An M10 x 30 screw, put in from above, squeezes a sliding stop bar on to the top of a welding table. This part sits under the table and receives the screw.

The top is 4 mm steel plate with 16.1 mm holes. The part must centre itself in any hole and stay below the plate's upper face, because the bar lies there. The screw's end comes 10 mm below the plate's underside. At 20 N m it pulls with 10 kN. Two disc magnets, 5 mm in diameter and 3 mm thick, travel with the part and hold it up while the user starts the screw; they must lie against the plate but never carry the squeeze. The user should be able to hold the part with a spanner.

Under every hole there is room 10 mm deep and 23 mm out from the axis. Output is 12,000 a year.

This is a nut with a locating spigot, so it starts as a slice of hexagon bar, 27 mm across flats, which gives the spanner its grip without milling. The spigot and M10 thread are turned, hence free-cutting steel.

The spigot is 15.9 mm in diameter and 3.5 mm high, so it ends 0.5 mm below the upper face and the squeeze goes through the plate. With 8 mm of hexagon below, the thread is 11.5 mm long and the screw fills it. The hexagon bears on about 385 mm², so 10 kN gives 26 MPa.

The magnet pockets are 5.2 mm wide and lie 11 mm from the axis, toward two opposite corners, where 1.4 mm of wall remains. Toward the flats they would break out, since 11 + 2.6 is more than 13.5. They are 3.35 mm deep: room for the magnet, 0.3 mm of glue and 0.05 mm below the face. The steel is blackened against rust.

CAD program (FreeCAD, mm):

```python
"""Adaptor."""

import math

import FreeCAD as App
import Part
from FreeCAD import Vector

TOP_T = 4
HOLE_D = 16
PLUG_D = HOLE_D - 0.1  # turned shanks and steps for a system 16 hole
EDGE = 0.5
STEP_H = TOP_T - 0.5  # locating steps end inside the plate
LOCK_D = 10
ADAPTOR_AF, ADAPTOR_H = 27, 8
MAGNET_D, MAGNET_H, MAGNET_AT = 5, 3, 11
GLUE_GAP, GLUE_BED, MAGNET_SUNK = 0.2, 0.3, 0.05  # each magnet is set on a shim while its bed of epoxy cures, so it never stands proud
MAGNET_POCKET = MAGNET_SUNK + MAGNET_H + GLUE_BED

# gives a system 16 hole an M10 thread from below
corner_r = ADAPTOR_AF / 2 / math.cos(math.radians(30))
corners = [
    Vector(corner_r * math.cos(math.radians(a)), corner_r * math.sin(math.radians(a)), -ADAPTOR_H)
    for a in range(0, 360, 60)
]
hexagon = Part.Face(Part.makePolygon(corners + corners[:1]))
adaptor = hexagon.extrude(Vector(0, 0, ADAPTOR_H))

pockets = [
    Part.makeCylinder((MAGNET_D + GLUE_GAP) / 2, MAGNET_POCKET, Vector(x, 0, -MAGNET_POCKET))
    for x in (-MAGNET_AT, MAGNET_AT)
]
adaptor = adaptor.cut(pockets)

plug = Part.makeCylinder(PLUG_D / 2, STEP_H)
top_edge = [e for e in plug.Edges if abs(e.CenterOfMass.z - STEP_H) < 1e-4]
plug = plug.makeChamfer(EDGE, top_edge)
adaptor = adaptor.fuse(plug).removeSplitter()

bore = Part.makeCylinder(LOCK_D / 2, ADAPTOR_H + STEP_H + 2, Vector(0, 0, -ADAPTOR_H - 1))
adaptor = adaptor.cut(bore)

result = adaptor
Part.show(result)
```
